Wires cross the wrist from a battery case on the forearm to a prosthetic hand, and the wrist has to bend freely. They need a flexible duct that keeps out sweat and light rain.

Measure from the tip of the case's spigot. The hand's spigot faces it in line, 70 mm away with the wrist at rest. Both are 7.4 mm across, with a barb that rises to 8 mm at 1.4 mm from the tip and at least 5 mm of length to hold on. Wrist movement draws them up to 30 mm further apart.

Inside run ten thin motor wires, two 1.4 mm screened cables and a cord that takes any pull, all through 5.6 mm bores. The duct must not tug at the hand. 100 a year.

A straight duct would have to stretch from 70 to 100 mm, and would pull on the hand all the while. I mould it in a bow instead: four arcs of 85 degrees and 17.6 mm radius, out and back to the line. Their length is 104 mm over a span of 70, so 34 mm comes from straightening before the rubber has to stretch.

Silicone with a 0.8 mm wall stays soft and stands sweat. Twenty folds, 1.3 mm deep, let it bend without kinking on the wires. It is pressed between two halves that part in the plane of the bow, and blown off its mandrel.

Each end is a plain cuff, 5 mm long and 7.3 mm inside, so it grips the spigot and snaps over the barb. The smooth cuff also gives a cable tie room behind the barb. Over the folds it is 11.5 mm across.

The part in CadQuery (millimetres):

```python
"""Bellows. z runs toward the hand from the end of the case's cuff, 5 mm behind the tip of the case's spigot."""

import math
import cadquery as cq

SPIGOT_D = 7.4
BELLOWS_CUFF = 5
BELLOWS_L = 80
BELLOWS_WALL = 0.8
BELLOWS_FOLD = 1.3
BELLOWS_FOLDS = 20
BOW_ANGLE = 85
BOW_R = (BELLOWS_L - 2 * BELLOWS_CUFF) / 4 / math.sin(math.radians(BOW_ANGLE))


def bow(share):
    """The place at that share of the bellows' bow, with z along it: four arcs, out and back."""
    place = cq.Location((0, 0, BELLOWS_CUFF))
    for k, side in enumerate((1, -1, -1, 1)):
        angle = side * BOW_ANGLE * min(max(4 * share - k, 0), 1)
        place = place * cq.Location((side * BOW_R, 0, 0), (0, 1, 0), angle) * cq.Location((-side * BOW_R, 0, 0))
    return place


def bellows_body(wall):
    """The bellows' inside, grown by wall."""
    neck, count = SPIGOT_D / 2 - 0.05 + wall, 2 * BELLOWS_FOLDS
    rings = [
        (cq.Location((0, 0, 0)), neck),
        *[(bow(k / count), neck + BELLOWS_FOLD * (k % 2)) for k in range(count + 1)],
        (cq.Location((0, 0, BELLOWS_L)), neck),
    ]
    turn = cq.Location((0, 0, 0), (0, 0, 1), 90)
    wires = [cq.Wire.makeCircle(r, cq.Vector(0, 0, 0), cq.Vector(0, 0, 1)).moved(at * turn) for at, r in rings]
    return cq.Workplane(obj=cq.Solid.makeLoft(wires, True))


result = bellows_body(BELLOWS_WALL).cut(bellows_body(0))
```
